- One of four legs under a spraying drone; it also carries a quarter of the tank.
- Distances run down the leg's axis from the frame's underside. The leg leans out 20° and splays 7°.
- Upper plug: 22.6 mm square, shoulder at 14 mm, M5 bolt at 38 mm.
- Lower plug: the same square, shoulder at 491 mm, M5 bolt at 471 mm. The skid's axis is at 509 mm.
- Tank: an 8.4 mm spigot passes right through at 227 mm.
- Side brace: lies on the tank side at 175 mm, held by an M5 bolt that must not crush the leg. A 7.94 mm sleeve comes in from outside.
- Load: 284 N upwards at the skid in a hard landing; 54 N from tank and battery in flight.
- Outdoors, wet. 8,000 a year.

A straight leg with cross holes is a job for stock tube. I use 25.4 mm square 6061-T6 with a 1.2 mm wall: its 23 mm inside takes the plugs, and its flat faces seat brace and tank. It is sawn to 477 mm, drilled in a jig and anodised.

The upper bolt's hole is the weak section, since it cuts both walls that bend most and the lever is longest there. The foot stands 160 mm further out, so a landing gives 284 N × 0.160 m = 45 N·m. On 690 mm³, with no help from plug or tank, that is 66 MPa, and the splay adds about 18. The tank's hole is wider and leaves 600 mm³, but it sees only 27 N·m, or 45 MPa. 6061-T6 yields at roughly 275, which leaves room for landing on two legs.

All holes run the same way, so one clamping does them. At the brace, 5.3 mm goes through both walls and 8.1 mm through the outer one only. The sleeve then bears on the inner wall, and the bolt clamps metal instead of a hollow tube.

CAD program (CadQuery, mm):

```python
"""Leg. z = 0 is the frame's underside and z runs up the leg's axis, so distances down it are negative; x points away from the tank."""

import math
import cadquery as cq

ARM_Z = 520                                # arm axes over the floor
LOWER_PLATE_T = 3.04
SADDLE_H = 23
DECK_LOW = ARM_Z - SADDLE_H
LEG, LEG_WALL, LEG_R = 25.4, 1.2, 3
LEG_LEAN, LEG_SPLAY = 20, 7
LEG_TOP = (110, 82, DECK_LOW - LOWER_PLATE_T)
SKID_Z = 19
LEG_SPAN = (LEG_TOP[2] - SKID_Z) / math.cos(math.radians(LEG_LEAN)) / math.cos(math.radians(LEG_SPLAY))
LEG_FROM, LEG_TO = 14, LEG_SPAN - 18       # down the leg's axis
LEG_BOLTS = (38, LEG_TO - 20)
BRACE_AT, SPACER_AT = 175, 227
SLEEVE_WAY = 8.1
SPACER_HOLE = 8.5
LEG_BOLT_HOLE = 5.3


def leg_holes():
    """Place, diameter and depth from the outer face."""
    return [*((z, LEG_BOLT_HOLE, LEG) for z in (*LEG_BOLTS, BRACE_AT)), (BRACE_AT, SLEEVE_WAY, 2 * LEG_WALL), (SPACER_AT, SPACER_HOLE, LEG)]


leg = (
    cq.Workplane("XY", origin=(0, 0, -LEG_TO))
    .rect(LEG, LEG)
    .extrude(LEG_TO - LEG_FROM)
    .edges("|Z")
    .fillet(LEG_R)
    .faces("<Z or >Z")
    .shell(-LEG_WALL)
)
for z, d, depth in leg_holes():
    leg = leg.cut(cq.Workplane("YZ", origin=(LEG / 2, 0, -z)).circle(d / 2).extrude(-depth))

result = leg
```
